Lower case half of a small running toy; the works must show through it. Datum: middle axle on the flat parting, x forward, y left, z up.

- Parting outline 58.8 × 21.8 mm, x = −31.2 to 27.6.
- Axles, 2.0 mm, half in each case part, at x = 0, ±21.6. Outer hubs run at y = ±13.7; on the middle axle, a hub at y = 12.8 and a gear at −13.2.
- Outside the right wall, a compound gear, 14.9 across, at x = −8.9, z = 2.4; inner face y = −11.15.
- Nine gears, 6.8 across and 2.8 wide, centred on y = −4.8, every 5.4 mm; alternate ones 2.1 up; six on 2.4 mm journals.
- Two LR44 cells along x, centred (11.8, 3.8, 1.8), leaving downward through a door; its M2 nut at (−4.6, 2.2).
- Cell contacts hang from the upper half, backs at x = 4.3 and 19.3; their leaves, 4.2 wide at y = 3.8, reach down to z = −2.4. A red 0.6 mm lead passes the cells at y = 8.9, z = 6.8.
- Motor flat at z = 5.6, x = −10 to −24, y = 2.
- Switch on z = 0, front face x = −25.35.
- Upper half's columns: 3.5 mm at (−28.1, 0), 3.9 at (24.6, 0), reaching z = −2.8. Screws there and at (−15.5, 8.2), (13.5, −8.4): 1.4 mm at the tail, head 2.7 × 1.16; the others 1.7 mm, heads 3.2 × 1.4.

Belly above z = −6. It carries the cells in a fall. 200,000 a year.

The works must show, so this is clear ABS, injection moulded as a tub with 1.1 mm walls and its belly at z = −5.2. Everything opens up or down, so the mould needs no slides.

The axles lie in half bores of 2.12 mm. Half sleeves carry the outer ones to y = ±13.55, which leaves the hubs 0.15 mm. Two 1 mm ribs, 3.2 apart, flank the gears, and tongues on them rise to close the bearings of the raised journals.

Posts reach up under the motor's flat. A ramped stop ahead of the switch pushes it home as the case closes. The end walls of the cell bay are notched for the contacts' leaves. Under the rear leaf the notch runs into the recess for the door's tab, so a fingernail can get at the cells.

The nut sits in a hexagonal pocket under a staked lip, because it must not drop out when the door is off. Sockets 0.1 mm larger than the columns locate the two halves. The screw heads are sunk into the belly.

CAD program (build123d, mm):

```python
"""Chassis."""

from math import radians, sin, tan
from build123d import *

WALL = 1.1
RIB = 1.0
DRAFT, RIB_DRAFT = 1.0, 0.6
LEAD_IN, CORNER_R = 0.3, 0.5
WHEELBASE = 21.6
AXLE_X = {"front": WHEELBASE, "middle": 0.0, "rear": -WHEELBASE}
AXLE_BEARING = 2.12
SLEEVE_D, END_FLOAT = 4.2, 0.15
THRUST_D, THRUST_BORE = 5.4, 3.0
LEGS = {"right": (13.7, 19.0, 1.0, -1), "left": (13.7, 17.4, 1.0, 1),
        "right middle": (14.8, 24.6, 1.09, -1), "left middle": (12.8, 22.9, 1.09, 1)}
MODULE = 0.4
PINION_TEETH = 8
WHEEL_TEETH, STEP_TEETH, OUTPUT_TEETH = 36, 10, 36
TRAIN_Y = -4.8
TRAIN_SLOT = 3.2
TRAIN_RISE = 2.1
TRAIN = [(k * WHEELBASE / 4, TRAIN_RISE * (k % 2)) for k in range(-4, 5)]
IDLER_AT = [spot for k, spot in enumerate(TRAIN) if k % 4]
JOURNAL_BEARING = 2.52
JOURNAL_FLARE = 8
TRAIN_ROOM_D = 7.15
OUTPUT_Y = -13.2
COMPOUND_ANGLE, CROWN_ANGLE = 165, 45  # each from the wheel that it drives
COMPOUND_R, CROWN_R = MODULE * (OUTPUT_TEETH + STEP_TEETH) / 2, MODULE * (WHEEL_TEETH + PINION_TEETH) / 2
COMPOUND_Z = COMPOUND_R * sin(radians(COMPOUND_ANGLE))
CROWN_Z = COMPOUND_Z + CROWN_R * sin(radians(CROWN_ANGLE))
MOTOR_FLATS = 6.0
MOTOR_Y = 2.0
SADDLE_X, SADDLE_W, SADDLE_PLAY = (-12.5, -18.5), 6.0, 0.06
KEEPER_Y, KEEPER_TOP = 8.7, 6.0
SWITCH_X = -27.65
SWITCH_BODY = (2.3, 7.0, 3.8)
SWITCH_PLAY = 0.1
JAW = 1.8
JAW_LEAD_IN = 0.6
STOP_TOP = 2.0
CELL_Y = 3.8
BAY_X, BAY_L = 11.8, 13.4
BAY_REAR, BAY_FRONT = BAY_X - BAY_L / 2, BAY_X + BAY_L / 2
LEAF_ROOM_W = 4.6
MARK_Y, MARK_PITCH, MARK_SIZE, MARK_STROKE, MARK_H = -4.3, 4.4, 2.6, 0.6, 0.2
DOOR_GAP, DOOR_SCREW, DOOR_TAB_W, DOOR_TAB_TOP = 0.15, (-4.6, 2.2), 6.2, -2.6
TONGUE_W = 7.6
TONGUE_TOP = -2.8
DOOR_THREAD = 2.0
NUT_AF, NUT_H, NUT_SEAT, NUT_BOSS_D = 4.0, 1.6, -0.5, 6.6
LIP_HOLE, LIP_T, COLLAR_HOLE = 3.2, 0.4, 4.8  # the moulded collar is heat-staked into a lip over the nut
HALF_W, TAIL_X, NOSE_X = 10.9, -31.2, 27.6
BELLY, KNUCKLE = -5.2, -1.8
FLOOR = BELLY + WALL
RIM_PLAN = [(TAIL_X, 4.9), (-22.1, HALF_W), (0, HALF_W), (3, HALF_W), (19, HALF_W), (23.8, 9.0), (NOSE_X, 5.2)]
KEEL_PLAN = [(-31.1, 4.8), (-23.8, 8.5), (0, 8.5), (3, 10.8), (18.6, 10.8), (22.3, 6.5), (27.5, 2.8)]
WINDOW_W = 5.2
TRAIN_RIB_Y = [TRAIN_Y + s * (TRAIN_SLOT + RIB) / 2 for s in (1, -1)]
TRAIN_RIB_X = (-18.6, BAY_FRONT + RIB)
BAY_RIGHT, BAY_LEFT = TRAIN_RIB_Y[0] + RIB / 2, HALF_W - WALL
TAIL_SCREW = (-28.1, 0)
TAIL_SCREW_D = 1.4
TAIL_SEAT = -4.0
LEFT_SCREW, RIGHT_SCREW, NOSE_SCREW = (-15.5, 8.2), (13.5, -8.4), (24.6, 0)
SCREW_CLEAR = 1.9
SCREW_RECESS = 3.5
SCREW_SEAT = -3.8
SCREW_SEATS = {TAIL_SCREW: TAIL_SEAT, LEFT_SCREW: -WALL, RIGHT_SCREW: SCREW_SEAT, NOSE_SCREW: SCREW_SEAT}
TAIL_COLUMN_D, COLUMN_D, COLUMN_FOOT, SOCKET_PLAY, PAD_D, PAD_TOP = 3.5, 3.9, -2.8, 0.1, 6.0, -2.0


def slope(angle):
    return tan(radians(angle))


def both_sides(half):
    """A whole plan, anticlockwise, from its left half."""
    return [(x, -y) for x, y in half] + [(x, y) for x, y in half[::-1] if y]


def inset(points, by):
    """An anticlockwise polygon with all its sides moved inward."""
    moved = []
    for before, point, after in zip(points[-1:] + points[:-1], points, points[1:] + points[:1]):
        a, b = (Vector(p[1] - q[1], q[0] - p[0]).normalized() for p, q in ((before, point), (point, after)))
        corner = Vector(point) + (a + b) * (by / (1 + a.dot(b)))
        moved.append((corner.X, corner.Y))
    return moved


def polygon(points, plane=Plane.XY):
    with BuildSketch(plane) as sketch:
        with BuildLine():
            Polyline(points, close=True)
        make_face()
    return sketch.sketch


def storeys(levels):
    """A faceted solid through (half plan, Z, inset) levels."""
    with BuildPart() as solid:
        loft([polygon(inset(both_sides(plan), by), Plane.XY.offset(z)) for plan, z, by in levels], ruled=True)
    return solid.part


def prism(corners, tip, root, draft=RIB_DRAFT):
    """A drafted prism that has this anticlockwise plan at its tip and grows toward its root."""
    with BuildPart() as solid:
        loft([polygon(corners, Plane.XY.offset(tip)),
              polygon(inset(corners, -abs(root - tip) * slope(draft)), Plane.XY.offset(root))], ruled=True)
    return solid.part


def rib(xs, ys, tip, root, draft=RIB_DRAFT):
    return prism([(xs[0], ys[0]), (xs[1], ys[0]), (xs[1], ys[1]), (xs[0], ys[1])], tip, root, draft)


def slab(points, ys):
    """An outline in X and Z, drawn out along Y."""
    with BuildPart() as solid:
        extrude(polygon(points, Plane.XZ.offset(-sum(ys) / 2)), amount=abs(ys[1] - ys[0]) / 2, both=True)
    return solid.part


def span(middle, size):
    return middle - size / 2, middle + size / 2


def boss(at, d, tip, root, draft=RIB_DRAFT, lead_in=0.0):
    """A round boss or core pin, d across at its tip and drafted toward its root."""
    way = 1 if root > tip else -1
    side = [(d / 2 - lead_in, tip), (d / 2, tip + way * lead_in)] if lead_in else [(d / 2, tip)]
    with BuildPart() as solid:
        revolve(polygon([(0, tip), *side, (d / 2 + abs(root - tip) * slope(draft), root), (0, root)], Plane.XZ), Axis.Z)
    return solid.part.moved(Location((at[0], at[1], 0)))


def bore(at, d, mouth, end, lead_in=LEAD_IN):
    """A straight hole along Z with a lead-in at its mouth."""
    way = 1 if end > mouth else -1
    with BuildPart() as solid:
        revolve(polygon([(0, mouth), (d / 2 + lead_in * 0.6, mouth), (d / 2, mouth + way * lead_in), (d / 2, end), (0, end)], Plane.XZ), Axis.Z)
    return solid.part.moved(Location((at[0], at[1], 0)))


def across(x, z, d, ys):
    """A cylinder along Y."""
    with BuildPart(Plane.XZ.offset(-sum(ys) / 2)) as solid:
        with Locations((x, z)):
            Cylinder(d / 2, abs(ys[1] - ys[0]))
    return solid.part


def sleeves(side):
    """The halves of the axle sleeves that lie above (1) or below (-1) the parting."""
    with BuildPart() as halves:
        for name in ("front", "rear"):
            add(across(AXLE_X[name], 0, SLEEVE_D, span(0, 2 * (LEGS["left"][0] - END_FLOAT))))
        add(across(0, 0, SLEEVE_D, (0, LEGS["left middle"][0] - END_FLOAT)))
        # the output gear's thrust face: half a ring, clear of the compound gear behind it
        add(split(across(0, 0, THRUST_D, (OUTPUT_Y + END_FLOAT, 0)), Plane.YZ, mode=Mode.PRIVATE))
        split(bisect_by=Plane.XY, keep=Keep.TOP if side > 0 else Keep.BOTTOM)
    return halves.part


def axle_seats():
    """The axles' bores, as long as their sleeves. The thrust ring stands clear of the middle axle."""
    outer, middle = span(0, 2 * (LEGS["left"][0] - END_FLOAT)), (-HALF_W, LEGS["left middle"][0] - END_FLOAT)
    return [*(across(x, 0, AXLE_BEARING, middle if name == "middle" else outer) for name, x in AXLE_X.items()),
            across(0, 0, THRUST_BORE, (OUTPUT_Y + END_FLOAT, -HALF_W))]


def bearings():
    """The split bores of the axles and idlers, and room for the front gear in the narrowing nose."""
    return [*axle_seats(),
            *(across(x, z, JOURNAL_BEARING, span(TRAIN_Y, TRAIN_SLOT + 2 * RIB + 0.3)) for x, z in IDLER_AT if not z),
            across(AXLE_X["front"], 0, TRAIN_ROOM_D, (TRAIN_Y - TRAIN_SLOT / 2, TRAIN_Y))]


def funnel(x, play, top, ys):
    """The flared slot that leads a raised idler's journal into the cover or, with play, the tongue of the chassis that closes it."""
    foot, neck = (JOURNAL_BEARING / 2 - play + (TRAIN_RISE - z) * slope(JOURNAL_FLARE) for z in (0, top))
    return slab([(x - foot, 0), (x + foot, 0), (x + neck, top), (x - neck, top)], ys)


def raised_bores():
    return [across(x, z, JOURNAL_BEARING, span(TRAIN_Y, TRAIN_SLOT + 2 * RIB + 0.3)) for x, z in IDLER_AT if z]


def hull(depth):
    """The tub, at this depth below its outside."""
    return storeys([(KEEL_PLAN, BELLY + depth, depth), (RIM_PLAN, KNUCKLE + 0.4 * depth, depth - KNUCKLE * slope(DRAFT)), (RIM_PLAN, 0, depth)])


def rounded(room, *levels):
    """The inside of a case half, with the corners of its floors or ceilings rounded."""
    with BuildPart() as solid:
        add(room)
        fillet([edge for z in levels for edge in solid.edges().filter_by(Plane.XY).filter_by_position(Axis.Z, *span(z, 0.01))], CORNER_R)
    return solid.part


def door_tab(gap, bottom, top):
    """The door's screw tab, or with a gap its recess."""
    with BuildPart() as tab:
        with BuildSketch(Plane.XY.offset(bottom)):
            with Locations(DOOR_SCREW):
                Circle(DOOR_TAB_W / 2 + gap)
                Rectangle(BAY_REAR + DOOR_GAP + gap - DOOR_SCREW[0], DOOR_TAB_W + 2 * gap, align=(Align.MIN, Align.CENTER))
        extrude(amount=top - bottom, taper=DRAFT)
    return tab.part


def belly_recesses():
    """What is sunk into the chassis from below: the door's opening, its tab and tongue, and the screw heads."""
    return [rib((BAY_REAR + 0.05, BAY_FRONT - 0.05), (BAY_RIGHT + 0.05, BAY_LEFT - 0.1), FLOOR + CORNER_R + 0.1, BELLY, 0),
            door_tab(DOOR_GAP, BELLY, DOOR_TAB_TOP),
            rib((BAY_FRONT - 0.2, BAY_FRONT + RIB + 0.1), span(DOOR_SCREW[1], TONGUE_W + 2 * DOOR_GAP), TONGUE_TOP + DOOR_GAP, BELLY, DRAFT),
            *(boss(at, SCREW_RECESS, seat, BELLY) for at, seat in SCREW_SEATS.items())]


def polarity_marks():
    """Raised beside the cell bay: minus, a cell's outline with its button to the rear, and plus."""
    with BuildPart() as marks:
        with BuildSketch(Plane.XY.offset(BELLY - MARK_H)):
            with Locations([(BAY_X + side * MARK_PITCH, MARK_Y) for side in (1, -1)]):
                Rectangle(MARK_SIZE, MARK_STROKE)
            with Locations((BAY_X + MARK_PITCH, MARK_Y)):
                Rectangle(MARK_STROKE, MARK_SIZE)
            with Locations((BAY_X - MARK_SIZE / 2, MARK_Y)):
                Rectangle(2 * MARK_STROKE, MARK_SIZE - 2 * MARK_STROKE)
            with Locations((BAY_X, MARK_Y)):
                Rectangle(MARK_SIZE, MARK_SIZE)
                Rectangle(MARK_SIZE - 2 * MARK_STROKE, MARK_SIZE - 2 * MARK_STROKE, mode=Mode.SUBTRACT)
        extrude(amount=MARK_H)
    return marks.part


staked = True

root, tab_roof, nut_top = FLOOR - 0.2, DOOR_TAB_TOP + RIB, NUT_SEAT + NUT_H
switch_front, switch_side = SWITCH_X + SWITCH_BODY[0], SWITCH_BODY[1] / 2 + SWITCH_PLAY
with BuildPart() as fittings:
    for y in TRAIN_RIB_Y:
        add(rib(TRAIN_RIB_X, span(y, RIB), 0, root))
    for x in (BAY_REAR - RIB / 2, BAY_FRONT + RIB / 2, *SADDLE_X):
        add(rib(span(x, RIB), (TRAIN_RIB_Y[0], HALF_W), 0, root))
    add(rib((SADDLE_X[1], SADDLE_X[0]), (LEFT_SCREW[1] - PAD_D / 2, HALF_W), 0, root))
    add(rib(span(RIGHT_SCREW[0], PAD_D), (-HALF_W, TRAIN_RIB_Y[1]), COLUMN_FOOT, root))
    add(boss(RIGHT_SCREW, COLUMN_D, 0, root))
    add(rib((DOOR_SCREW[0], BAY_REAR - RIB / 2), (TRAIN_RIB_Y[0], DOOR_SCREW[1] + DOOR_TAB_W / 2 + WALL + DOOR_GAP), tab_roof, root))
    add(boss(DOOR_SCREW, DOOR_TAB_W + 2 * (WALL + DOOR_GAP) - 0.1, tab_roof, root))
    add(boss(NOSE_SCREW, PAD_D, PAD_TOP, root))
    add(bore(NOSE_SCREW, COLUMN_D + SOCKET_PLAY, PAD_TOP, COLUMN_FOOT), mode=Mode.SUBTRACT)  # the socket's lead-in stays in the pad
    add(rib((TAIL_X, switch_front - RIB / 2), span(0, PAD_D), PAD_TOP, root))
    add(hull(WALL / 2), mode=Mode.INTERSECT)
with BuildPart() as chassis:
    add(hull(0))
    add(sleeves(-1))
    add(rounded(hull(WALL), FLOOR), mode=Mode.SUBTRACT)
    add(fittings.part)
    add(polarity_marks())
    # the bay's end walls shut the contacts in. They are notched for the leaves; the rear notch and the door's recess let a fingernail in
    for x in (BAY_REAR - RIB / 2, BAY_FRONT + RIB / 2):
        add(rib(span(x, RIB + 0.2), span(CELL_Y, LEAF_ROOM_W + 0.2), TONGUE_TOP, 0.1), mode=Mode.SUBTRACT)
        add(rib(span(x, RIB - 0.1), span(KEEPER_Y, RIB), KEEPER_TOP, 0, 0.5))  # keeps the red lead up in the bay's corner
    # tongues that close the raised idlers' bearings
    for x, z in IDLER_AT:
        for y in TRAIN_RIB_Y if z else ():
            add(funnel(x, 0.05, z - 0.7, span(y, RIB)))
    # posts under the motor's flat
    for x in SADDLE_X:
        add(rib(span(x, RIB), span(MOTOR_Y, SADDLE_W), CROWN_Z - (MOTOR_FLATS + SADDLE_PLAY) / 2, root))
    # the switch's seat, notched for the tail column, and the stop ahead of it, whose ramp pushes the switch home and clear of the rear gear
    stop = switch_front + SWITCH_PLAY
    add(rib((switch_front - RIB, switch_front - 0.1), span(0, 2 * switch_side + JAW), 0, root))
    add(rib((TAIL_SCREW[0], TAIL_SCREW[0] + TAIL_COLUMN_D / 2 + LEAD_IN), span(0, TAIL_COLUMN_D), PAD_TOP, 0.1), mode=Mode.SUBTRACT)
    add(rib((switch_front - RIB / 2, switch_front + RIB / 2), span(0, WINDOW_W - RIB), 0, root))
    add(rib((stop, stop + RIB), span(0, WINDOW_W), STOP_TOP, root))
    add(slab([(stop - 0.05, STOP_TOP / 2 - 0.1), (stop + JAW_LEAD_IN, STOP_TOP), (stop - 0.05, STOP_TOP)], span(0, WINDOW_W + 1)), mode=Mode.SUBTRACT)
    # pocket for the door's ISO 4032 M2 nut, with its lip or, as moulded, its collar
    hole = LIP_HOLE if staked else COLLAR_HOLE
    add(boss(DOOR_SCREW, NUT_BOSS_D, nut_top, tab_roof))
    with BuildSketch(Plane.XY.offset(NUT_SEAT)):
        with Locations(DOOR_SCREW):
            RegularPolygon((NUT_AF + 0.1) / 2, 6, major_radius=False, rotation=30)
    extrude(amount=NUT_H, mode=Mode.SUBTRACT)
    with BuildSketch(Plane.XY.offset(nut_top)):
        with Locations(DOOR_SCREW):
            Circle(NUT_BOSS_D / 2)
            Circle(hole / 2, mode=Mode.SUBTRACT)
    extrude(amount=LIP_T * (NUT_BOSS_D ** 2 - LIP_HOLE ** 2) / (NUT_BOSS_D ** 2 - hole ** 2))
    add(boss(DOOR_SCREW, DOOR_THREAD + 0.3, BELLY, 0, 0), mode=Mode.SUBTRACT)
    # sockets that locate the cover's columns, and screw holes. The front socket runs on up the nose wall, drafted like its column
    add(bore(TAIL_SCREW, TAIL_COLUMN_D + SOCKET_PLAY, PAD_TOP, COLUMN_FOOT), mode=Mode.SUBTRACT)
    add(boss(NOSE_SCREW, COLUMN_D + SOCKET_PLAY, COLUMN_FOOT, 0), mode=Mode.SUBTRACT)
    for at in SCREW_SEATS:
        add(boss(at, TAIL_SCREW_D + 0.2 if at == TAIL_SCREW else SCREW_CLEAR, BELLY, 0), mode=Mode.SUBTRACT)
    for cut in belly_recesses() + bearings() + raised_bores():
        add(cut, mode=Mode.SUBTRACT)

result = chassis.part
```
